Behind a narrow side panel of a washing machine sit the compressed-air controls and two cooling-water cocks. Staff must see and adjust them with the panel on. One per machine, two machines a year.

From the centre of the opening, which is 340 mm wide and 1,690 mm high (y to the rear, z up):

- Air controls: three units, 220 mm wide over their fixing ears, centred at y = 0, from z = 215 to 620. They end just behind the panel.
- Cocks: at y = 25 and 95, z = −525. They stick out through the panel, 26 mm round where they pass it. Levers and outlets reach 40 mm above and 26 mm below their centres, and bodies are up to 36 mm across. An open cock's lever points outward; shut, it reaches 70 mm to one side. The hoses plug into self-sealing couplings on the outlets, outside the panel, which reach 60 mm below the cocks' centres.
- Fixing: M6 threads in welded tabs at y = ±120, z = ±813.

It's a dry, visible outside face, and should be cheap.

Two separate windows keep a stiff band of sheet between the air controls and the cocks, where one long opening would leave only thin side strips.

The upper window is 250 by 440 mm, centred at y = −10, z = 415. It shows all three units with at least 15 mm above and below, and is wide enough to lift one out past its ears.

The lower one, 140 by 120 mm at y = 60, z = −525, is sized by removal. The two cocks are 106 mm across together and 100 mm high with levers and couplings, so the panel comes off over them once the hoses are unplugged. It is drawn 30 mm out, clear of the frame, then lowered 10 mm to pass the couplings. The levers stay open, pointing outward: shut, they would make the cocks 158 mm across, too wide for the window. The couplings seal themselves, and stay on.

A dry outside face needs only 1.5 mm DC01, powder coated. The long edges are folded back 25 mm for stiffness. The 2 mm of gap all round accepts a welded frame's errors, but the four 7 mm screw holes leave an M6 screw only 0.5 mm each way, too little for tabs welded 1,626 mm apart by measure. So the tabs are screwed to the bare panel, before it is coated, and tacked to the frame from behind with the panel set in its opening.

The model, in CadQuery:

```python
"""Service panel.

The origin is the middle of the outer face: x runs to the machine's front (the brief's -y), y up and z into the machine.
Places in AIR_WINDOW and WATER_WINDOW count from the machine's origin; there the opening's centre is y = 1610, z = 1085.
"""

import cadquery as cq

OPEN_R = 4  # long folds are air-bent over a wide die, to this radius
SKIN_T = 1.5
TOP = 2000
WING_DEPTH, BAY_DEPTH = 1370, 1780
TUBE = 70
BASE = (TUBE, 140, 3)
FORK = (200, 100, 4)
FORK_TOP = FORK[1]
FLOOR, EAVES = FORK_TOP + BASE[1], TOP - TUBE  # the panel openings lie between these heights
PLANT_Y = WING_DEPTH + TUBE / 2
CROSS_Y = BAY_DEPTH + TUBE / 2
LINK_MID, LINK_SPAN = (PLANT_Y + CROSS_Y) / 2, CROSS_Y - PLANT_Y - TUBE
PANEL_GAP, PANEL_EDGE = 2, 25  # gap all round; folded edge
TAB_IN, TAB_REACH = 50, 32  # a panel's screws stand this far from its sides, and from the rails
WALL_Z, WALL_HEIGHT = (FLOOR + EAVES) / 2, EAVES - FLOOR
AIR_WINDOW, WATER_WINDOW = (1600, 1500, 250, 440), (1670, 560, 140, 120)  # y, z, width, height

w, h = LINK_SPAN, WALL_HEIGHT
width, height = w - 2 * PANEL_GAP, h - 2 * PANEL_GAP

# Sheet with its two side edges folded up; the inner radius is OPEN_R thicknesses
inside = (
    cq.Workplane("XY", origin=(0, 0, SKIN_T))
    .box(width - 2 * SKIN_T, height, PANEL_EDGE - SKIN_T, centered=(True, True, False))
    .edges("|Y and <Z")
    .fillet(OPEN_R * SKIN_T)
)
blank = (
    cq.Workplane("XY")
    .box(width, height, PANEL_EDGE, centered=(True, True, False))
    .edges("|Y and <Z")
    .fillet((OPEN_R + 1) * SKIN_T)
    .cut(inside)
)

screws = (
    cq.Workplane("XY", origin=(0, 0, -PANEL_EDGE))
    .rarray(w - 2 * TAB_IN, h - 2 * TAB_REACH, 2, 2)
    .circle(7 / 2)
    .extrude(2 * PANEL_EDGE)
)
result = blank.cut(screws)

for y, z, window_width, window_height in (AIR_WINDOW, WATER_WINDOW):
    window = cq.Workplane("XY", origin=(LINK_MID - y, z - WALL_Z, 0)).box(
        window_width, window_height, 3 * PANEL_EDGE
    )
    result = result.cut(window)
```
